- Covers the cam in the top of a three-jaw gripper, against chips and coolant; comes off for service.
- Datum: centre line and floor of the recess that it lies in.
- Recess: 42 across, 2 deep; nothing may stand above it.
- Under it, cam and jaw hooks come within 0.26 of the floor's level.
- Centre tube: 11.5 across, passing straight up.
- Three jaws, 120° apart, 7.98 wide, rise through it. Their inner ends stand at radius 15.5 and move 4 outward.
- Threads: three M3 on a 32 circle, midway between the jaws.
- It carries no working load. Yearly need: 1,200.

This is a flat cover with an awkward outline, which suits laser cutting from 2 mm stainless 304 sheet. The sheet fills the recess exactly and resists coolant without a coating.

The outside is 41.6 mm, 0.2 mm clear all round. The centre hole is 12.2 mm, 0.35 mm clear of the tube. Three notches, 8.6 mm wide, start at radius 14.5 and run out through the rim. They leave 0.3 mm beside each jaw and 1 mm behind it when closed, and the plate can be lifted off with the jaws in place.

Heads must not stand proud, so the M3 screws are countersunk. A 6.3 mm countersink over a 3.6 mm hole goes 1.35 mm deep and leaves 0.65 mm of straight hole. A thinner sheet of 1.2 mm could not hold it.

The part in OpenSCAD (millimetres):

```openscad
// End plate. Covers the cam, notched for the jaws.

$fn = 192;

jaw_angles = [-90, 30, 150];
hole_angles = [for (angle = jaw_angles) angle + 60];
plate_d = 42;
plate_play = 0.4;
plate_t = 2;
notch_w = 8.6;
notch_r = 14.5;
notch_corner = 0.5;
plate_hole_d = 12.2;
plate_screw_circle = 32;
countersink_d = 6.3;
m3_clear = 3.6;
eps = 0.01;

module notch() {
    translate([notch_r, -notch_w / 2])
        offset(r = notch_corner)
            offset(delta = -notch_corner)
                square([plate_d / 2, notch_w]);
}

// 90 degree countersink, with its rim at z = plate_t
module screw_hole() {
    translate([0, 0, -eps])
        cylinder(h = plate_t + 2 * eps, d = m3_clear);
    translate([0, 0, plate_t - countersink_d / 2])
        cylinder(h = countersink_d / 2 + eps, r1 = 0, r2 = countersink_d / 2 + eps);
}

difference() {
    linear_extrude(plate_t)
        difference() {
            circle(d = plate_d - plate_play);
            circle(d = plate_hole_d);
            for (angle = jaw_angles)
                rotate(angle) notch();
        }
    for (angle = hole_angles)
        rotate(angle)
            translate([plate_screw_circle / 2, 0, 0])
                screw_hole();
}
```
